A service door closes the left side of a demolition robot's turret, over the oil tank. Positions are x forward of the turning axis and height above the floor. The opening's corners lie at about (-606, 735), (154, 703), (211, 888), (72, 967), (0, 995), (-300, 1040), (-637, 1060) and (-646, 830). Along the upper front edge, from (211, 888) to (72, 967), the hood hangs over the opening by up to 25 mm, with its inner face 383 from the machine's middle. Inside, nothing but the screw's seat stands out beyond 366; outside, the door may reach 395. Two brackets are bonded to its inner face, which must be flat and 385 from the middle there: around x = -545 and x = -8, between heights 790 and 880. One screw with a 13 mm collar passes through it at (-590, 1000). It meets knocks, sun, oil mist and frost, and comes off often. 150 a year.

At 150 a year a single-sided tool is right, so the door is vacuum-formed from 4 mm ASA sheet, which stands sun and knocks. A router then trims the edge and drills one hole of 15 for the collar.

A flat sheet this size would drum. The door is therefore a shallow dish 21 mm deep: its face lies 389 from the middle, and bevels of 16 to 125 mm width fall to the rim. Outer edges are rounded to 30, so the sheet isn't drawn thin there. A recess 4.5 deep breaks up the largest flat. It lies between the two bonding places, which stay plain.

The outline follows the opening with a gap of some millimetres. Only the upper front edge slips under the hood, where a bevel 60 mm wide keeps it clear.

CAD program (FreeCAD, mm):

```python
"""Left door."""

import math
import FreeCAD as App
import Part
from FreeCAD import Vector

SPACER_D = 13
DOOR_RIM, DOOR_FACE, DOOR_WALL, DOOR_BLUNT = 368, 389, 3.9, 1.5  # the edge is trimmed where it is DOOR_BLUNT thick
DOOR_EDGE = [(-602, 738, 42), (146, 708, 125), (208, 888, 60), (72, 962, 30), (0, 988, 30), (-300, 1033, 30), (-632, 1053, 16), (-642, 830, 16)]  # x, z, width of the next bevel
DOOR_CORNERS = (30, 20, 12, 30, 30, 30, 30, 30)
DOOR_SCREW_AT = (-590, 1000)
LEFT = Vector(0, 1, 0)


def ring_of(items):
    return list(zip(items, items[1:] + items[:1]))


def outline(corners, y, grow=0):
    """A wire at y through corners (x, z, radius), rounded there and then grown outwards."""
    points = [Vector(x, y, z) for x, z, _ in corners]
    radii = [radius for _, _, radius in corners]
    arcs = []
    for before, here, after, radius in zip(points[-1:] + points, points, points[1:] + points[:1], radii):
        u, v = (before - here).normalize(), (after - here).normalize()
        half = u.getAngle(v) / 2
        back = radius / math.tan(half)
        inward = (u + v).normalize()
        centre = here + inward * (radius / math.sin(half))
        scale = (radius + grow) / radius
        start = centre + (here + u * back - centre) * scale
        middle = centre - inward * (radius + grow)
        end = centre + (here + v * back - centre) * scale
        arcs.append((start, middle, end))
    edges = []
    for (start, middle, end), (following, _, _) in ring_of(arcs):
        edges.append(Part.Arc(start, middle, end).toShape())
        edges.append(Part.LineSegment(end, following).toShape())
    return Part.Wire(edges)


def bar(a, b, diameter):
    return Part.makeCylinder(diameter / 2, (b - a).Length, a, b - a)


def block(x0, x1, y0, y1, z0, z1):
    return Part.makeBox(x1 - x0, y1 - y0, z1 - z0, Vector(x0, y0, z0))


def side_view(corners, half=500):
    """A side view (x, z), drawn right across."""
    return Part.Face(outline(corners, -half)).extrude(LEFT * (2 * half))


DOOR_ROUND, DOOR_RECESS = 30, [(-470, 822), (-78, 812), (-38, 918), (-470, 945)]


def door_body(inset, rim=DOOR_RIM):
    """The left door's outside, or the face that lies inset under it, down to rim."""
    depth = DOOR_FACE - DOOR_RIM - DOOR_BLUNT
    core = block(-900, 700, DOOR_RIM - DOOR_ROUND - 22, DOOR_FACE - DOOR_ROUND, 500, 1300)
    for (x0, z0, bevel), (x1, z1, _) in ring_of(DOOR_EDGE):
        out = (Vector(z1 - z0, 0, x0 - x1).normalize() * depth + Vector(0, bevel, 0)).normalize()
        base = Vector(x0, DOOR_RIM + DOOR_BLUNT, z0) - out * DOOR_ROUND
        core = core.cut(Part.makeCylinder(3000, 3000, base, out))
    core = core.Solids[0]
    body = Part.makeSolid(core.makeOffsetShape(DOOR_ROUND - inset, 1e-4, inter=True, join=0))
    body = body.cut(block(-1100, 900, rim - 200, rim, 300, 1500))

    recess = [(x, z, 14) for x, z in DOOR_RECESS]
    floor = DOOR_FACE - 4.5 - inset
    return body.cut(Part.makeLoft([
        outline(recess, floor),
        outline(recess, floor + 5, 5 * math.tan(math.radians(70))),
    ], True, True))


def door_outline():
    return [(x, z, r) for (x, z, _), r in zip(DOOR_EDGE, DOOR_CORNERS)]


def make_left_door():
    door = door_body(0)
    door = door.cut(door_body(DOOR_WALL, DOOR_RIM - 2))
    door = door.common(side_view(door_outline()))
    x, z = DOOR_SCREW_AT
    door = door.cut(bar(Vector(x, DOOR_RIM, z), Vector(x, DOOR_FACE, z), SPACER_D + 2))
    return door.removeSplitter()


result = make_left_door()
Part.show(result)
```
